Above a robot's waist sits a white cover, 490 mm across, that closes the storey from below and serves as a grip when two people lift the 36.5 kg machine. From its seat on the lower shell, a metal deck is 13 mm up. Screws of 4.2 mm come down through the deck at radius 212 mm (68°, 112°, 215°, 325°; the back is 90°), and up through the shell at (0, −105) and radius 205 mm (16°, 164°).

Ways of 22 mm are needed at (±75, −65), (±140, 150), (−116, 59), (128, 76) and (−60, 186), 80 × 24 at (0, 188), and 30 × 16 for beams at radius 227 mm, 28° each side of the front. A 122 × 34 mm camera window faces front, 36 mm up. A trim band's lip, radius 243.8 to 245 mm, lands 64 mm up, with a 10 mm lug at the back. 800 a year.

Screw bosses, stiffening ribs and a fitted edge on one skin call for injection moulding, in ABS with a 3 mm wall. The shape is a shallow pan that widens from 243.8 to 245 mm in radius, which gives the tool its draft. Only the window needs a slide.

- Four bosses reach up to the deck and take its screws. Three more, 0.5 mm shorter, take the shell's screws, so they don't disturb the seat.
- Eight radial ribs, 9.5 mm high, end 0.5 mm under the deck. When hands lift at the rim, the floor bends until the ribs bear on the deck. Without them the bosses alone would carry 360 N.
- The ribs are 1.8 mm thick against a 3 mm floor, to limit sink marks.
- The top 3 mm of the wall is cut back for the band's lip, with a slight taper as a lead-in. A notch at the back takes its lug.
- The window's opening is 0.2 mm larger all round than the window, and lies in a border 4 mm wide and 1 mm deep.

The part in CadQuery (millimetres):

```python
"""Sensor ring. Heights count from the ground under the robot: the seat on the lower shell is z = 295. The front is -y."""

import math
import cadquery as cq


def polar(radius, angle):
    return (radius * math.cos(math.radians(angle)), radius * math.sin(math.radians(angle)))


def pair(x, y):
    return [(-x, y), (x, y)]


PILOT, PIN_DRAFT = {2.9: 2.3, 3.5: 2.8, 4.2: 3.4}, 0.6  # cored holes for thread-forming screws
BASE_T = 4
DECK_T = 4
BASE_POST = 138
WAIST_POST = 99
BASE_Z = 63  # undersides of the plates
BASE_TOP = BASE_Z + BASE_T
MIDDLE_Z = BASE_TOP + BASE_POST
MIDDLE_TOP = MIDDLE_Z + DECK_T
UPPER_Z = MIDDLE_TOP + WAIST_POST
WAIST_POSTS = pair(75, -65) + pair(140, 150)
TRUNK_Y, TRUNK_SLOT = 188, (80, 24)  # cable way up the back
WALL = 3
WAIST_TOP = 295
WAIST_HOLE_D = 22
SHELL_SCREWS = [(0, -105), polar(205, 16), polar(205, 164)]
BAND_Z = 359
LAP = 3
BAND_R = 245
SENSOR_RING = [(0, WAIST_TOP), (243.8, WAIST_TOP, 6), (BAND_R, BAND_Z + LAP)]
RING_SCREWS = [polar(212, a) for a in (68, 112, 215, 325)]
RIB_ANGLES, RIB_FROM, RIB_T, RIB_H, BOSS_D, BOSS_PILOT = (16, 68, 112, 164, 215, 255, 285, 325), 115, 1.8, 9.5, 8.4, 11  # the ribs bear on the upper deck when the robot is lifted by its waist
WINDOW_Z, WINDOW_W, WINDOW_H, WINDOW_BORDER = 331, 122, 34, 4
BAND_KEY = 10  # a lug at the back of the band, in a notch of the ring
DROP_ANGLES = (-28, 28)
DROP_RING_WAY = (227, 30, 16)
DRAIN_R, DRAIN_BEARING = 130, 153
TANK_DRAIN = polar(DRAIN_R, DRAIN_BEARING)
TRAY_DRAIN = (128, 76)
OVERFLOW_AT = (-60, 186)


def body(wall=0):
    """The solid from the axis out to the ring's skin, or to `wall` inside it."""
    (foot, low, radius), (rim, top) = SENSOR_RING[1:]
    lean = (rim - foot) / (top - low)
    side = wall * math.hypot(1, lean)
    return (
        cq.Workplane("XZ")
        .polyline([(0, low + wall), (foot + lean * wall - side, low + wall), (rim - side, top), (0, top)])
        .close()
        .revolve(360, (0, 0, 0), (0, 1, 0))
        .edges("<Z")
        .fillet(radius - wall)
    )


def oblong(width, height, z, depth, grow=0, y=0):
    """A rounded opening seen from the front, cut toward -y."""
    return cq.Workplane("XZ", origin=(0, y, z)).slot2D(width + 2 * grow, height + 2 * grow).extrude(depth)


def level(z):
    return cq.Workplane("XY", origin=(0, 0, z))


def drop_ways(radius, width, length, z, depth):
    """Openings for the front cliff sensors' beams."""
    way = (
        level(z)
        .center(0, -radius)
        .box(width, length, depth, centered=(True, True, False))
        .edges("|Z")
        .fillet(3)
    )
    first, second = [way.rotate((0, 0, 0), (0, 0, 1), a) for a in DROP_ANGLES]
    return first.union(second)


def waist_ways(z, depth):
    """Ways for the posts, the drains and the cable trunk through the waist."""
    return (
        level(z)
        .pushPoints(WAIST_POSTS + [TANK_DRAIN, TRAY_DRAIN, OVERFLOW_AT])
        .circle(WAIST_HOLE_D / 2)
        .extrude(depth)
        .union(level(z).center(0, TRUNK_Y).slot2D(*TRUNK_SLOT).extrude(depth))
    )


floor = WAIST_TOP + WALL
ring = body().cut(body(WALL))

# lap for the band, tapered as a lead-in
lap = (
    cq.Workplane("XZ")
    .polyline([(BAND_R - 1.6, BAND_Z), (BAND_R + 1, BAND_Z), (BAND_R + 1, BAND_Z + LAP), (BAND_R - 2, BAND_Z + LAP)])
    .close()
    .revolve(360, (0, 0, 0), (0, 1, 0))
)
ring = ring.cut(lap)

half = BAND_KEY / 2 + 0.1
notch = (
    cq.Workplane("XZ")
    .polyline([(-half, BAND_Z), (half, BAND_Z), (half + 0.1, BAND_Z + LAP), (-half - 0.1, BAND_Z + LAP)])
    .close()
    .extrude(-BAND_R)
)
ring = ring.cut(notch)

rib = (
    cq.Workplane("YZ", origin=(RIB_FROM, 0, 0))
    .polyline([(-RIB_T / 2, floor - 1), (RIB_T / 2, floor - 1), (RIB_T / 2 - 0.15, floor + RIB_H), (0.15 - RIB_T / 2, floor + RIB_H)])
    .close()
    .extrude(BAND_R - WALL - RIB_FROM - 0.5)
)
for angle in RIB_ANGLES:
    ring = ring.union(rib.rotate((0, 0, 0), (0, 0, 1), angle))

ring = ring.union(level(floor).pushPoints(RING_SCREWS).circle(BOSS_D / 2).extrude(UPPER_Z - floor, taper=1))
ring = ring.union(level(floor).pushPoints(SHELL_SCREWS).circle(BOSS_D / 2).extrude(UPPER_Z - floor - 0.5, taper=1))
ring = ring.cut(level(UPPER_Z).pushPoints(RING_SCREWS).circle(PILOT[4.2] / 2).extrude(-BOSS_PILOT, taper=PIN_DRAFT))
ring = ring.cut(level(WAIST_TOP).pushPoints(SHELL_SCREWS).circle(PILOT[4.2] / 2).extrude(BOSS_PILOT, taper=PIN_DRAFT))
ring = ring.cut(waist_ways(WAIST_TOP, WALL))
ring = ring.cut(drop_ways(*DROP_RING_WAY, WAIST_TOP, WALL))
ring = ring.cut(oblong(WINDOW_W, WINDOW_H, WINDOW_Z, 300, WINDOW_BORDER).cut(body(1)))
ring = ring.cut(oblong(WINDOW_W, WINDOW_H, WINDOW_Z, 60, 0.2, y=-200))

result = ring
```
